This piece joins a decoy deer's removable head to the gear that turns it. Take the gear's upper flange face as z = 0, on the turning axis. The flange is 58 mm across. Above it stands a hub 40 mm across and 6 mm tall, with one flat 17 mm from the axis; a 20 mm boss continues 8 mm higher.

The head's neck is foam, 238 mm across, with a hollow of 152 mm above your piece. Leave at least 20 mm of foam outside it. The head must go on at one angle only. A knock puts 3.3 N m about the axis through the joint, and weight and wind tilt it by 6.5 N m. Damp gets in. We build 100 heads a year.

A flat disc spreads the gear's load into weak foam, and 6 mm plywood matches the hub's height. It glues well to both neighbours and is laser-cut without a tool. Varnish seals it, cut edges included.

At 176 mm across it overlaps the foam round the hollow by 12 mm. A flat 82 mm from the centre sets its angle in the head; there the overlap narrows to 6 mm. The hole follows the hub and its flat with 0.25 mm all round for glue.

The glued ring on the flange carries 3.3 N m at 3,300 / (2π × 24.6² × 8.75) = 0.1 MPa. Half the tilt goes to each side of the hub. Across the 166 mm section at the flange's edge that is 3,250 / (166 × 6² / 6) = 3.3 MPa, low for plywood.

The part in build123d (millimetres):

```python
"""Head plate."""

from build123d import *

GLUE = 0.25
PLATE_T = 6
HEAD_PLATE_D = 176
HEAD_PLATE_FLAT = 82
HUB_D = 40
HUB_FLAT = 17


def keyed_circle(d, flat, play=0):
    """A circle with one flat toward x, grown all round by play."""
    with BuildSketch() as outline:
        Circle(d / 2 + play)
        split(bisect_by=Plane.YZ.offset(flat + play), keep=Keep.BOTTOM)
    return outline.sketch


with BuildPart() as plate:
    with BuildSketch():
        add(keyed_circle(HEAD_PLATE_D, HEAD_PLATE_FLAT))
        add(keyed_circle(HUB_D, HUB_FLAT, GLUE), mode=Mode.SUBTRACT)
    extrude(amount=PLATE_T)

result = plate.part
```
